Please design the adjusting needle that sets a door closer's speed by throttling oil. There are four in each closer, so 200,000 a year.

It works in a stepped hole in an aluminium body. Heights are from the edge of the seat, a reamed 2.5 mm hole. An M6x0.75 thread runs from 1.5 to 8.5 mm. Above it is a smooth 8.5 mm mouth, open to the outside, which must stay oil-tight at every setting. After fitting, a lip with a 7.2 mm opening is staked over the mouth, its underside at 15.5 mm. That lip must stop the needle about two turns beyond its normal setting.

At the normal setting the ring-shaped gap at the seat is about 0.02 mm, and the fitter needs to adjust it finely with a common key. The needle must be able to shut fully. Temperature runs from -20 to 50 °C.

A gap of 0.02 mm has to be set by hand, so the tip is a slim cone of 4° a side, from 2.7 down to 2.35 mm. One turn of the 0.75 mm pitch changes the gap by 0.75 × tan 4° = 0.05 mm, and the normal setting is 0.3 mm off the seat.

It is turned from brass bar (C360) and nickel-plated. Brass cuts cleanly at this size, and cone and stem are finished in one pass.

The 8.3 mm head runs in the 8.5 mm mouth and is too wide for the staked lip. At the normal setting its top lies 14 mm above the seat, so it meets the lip after 1.5 mm, two turns. Shut, its underside is still 1.5 mm off the mouth's floor, so the cone always seats first.

A 2 mm groove, 6.1 mm in diameter, holds a 6x1.5 O-ring squeezed by a fifth, whose drag also keeps the setting. The socket takes a 3 mm hexagon key.

CAD program (CadQuery, mm):

```python
"""Needle, tip down, with z = 0 on top of its head: 14 mm above the edge of the seat at the normal setting.

SEAT_Z and NEEDLE_TOP count from a level in the body 4.5 mm below that edge.
"""

from math import cos, radians, tan
import cadquery as cq

NEEDLE_THREAD = 6
SEAT_Z = 4.5
SEAT_D = 2.5
NEEDLE_TOP, NEEDLE_HEAD_L = 18.5, 3.7
NEEDLE_OPEN, NEEDLE_TAPER = 0.3, 4  # so far open, the door shuts from 90 degrees in about 6 seconds at 20 C, 19 at -15 C and 4 at 40 C
KEY_PLAY = 0.06


def drilled(d, depth):
    """A hole along -z from the origin, ending in a 118 degree point."""
    point = d / 2 / tan(radians(59))
    return (
        cq.Workplane("XZ")
        .polyline([(0, 0), (0, -depth - point), (d / 2, -depth), (d / 2, 0)])
        .close()
        .revolve(360, (0, 0, 0), (0, 1, 0))
    )


NEEDLE_HEAD_D, NEEDLE_GROOVE_D, NEEDLE_GROOVE = 8.3, 6.1, (0.9, 2.9)  # groove for O-ring 6x1.5
NEEDLE_NECK_D, NEEDLE_THREAD_Z, NEEDLE_STEM_D, NEEDLE_TIP_D, NEEDLE_KEY = 5, (5.4, 10.4), 2.7, 2.35, 3
NEEDLE_SHUT = NEEDLE_TOP - SEAT_Z - NEEDLE_OPEN
NEEDLE_CONE = [NEEDLE_SHUT + (SEAT_D - d) / 2 / tan(radians(NEEDLE_TAPER)) for d in (NEEDLE_STEM_D, NEEDLE_TIP_D)]

head, groove, neck, thread, stem = (d / 2 for d in (NEEDLE_HEAD_D, NEEDLE_GROOVE_D, NEEDLE_NECK_D, NEEDLE_THREAD, NEEDLE_STEM_D))
(g0, g1), (t0, t1) = NEEDLE_GROOVE, NEEDLE_THREAD_Z
needle = (
    cq.Workplane("XZ")
    .polyline([(r, -z) for r, z in [
        (0, 0), (0, NEEDLE_CONE[1]), (NEEDLE_TIP_D / 2, NEEDLE_CONE[1]), (stem, NEEDLE_CONE[0]), (stem, t1), (neck, t1), (thread, t1 - 0.5),
        (thread, t0), (neck, t0), (neck, NEEDLE_HEAD_L), (head, NEEDLE_HEAD_L), (head, g1), (groove, g1), (groove, g0), (head, g0),
        (head, 0.3), (head - 0.3, 0)]])
    .close()
    .revolve(360, (0, 0, 0), (0, 1, 0))
)
key = cq.Workplane("XY").polygon(6, (NEEDLE_KEY + KEY_PLAY) / cos(radians(30))).extrude(-NEEDLE_KEY + 0.5)
needle = needle.cut(key).cut(drilled(NEEDLE_KEY, NEEDLE_KEY))

result = needle
```
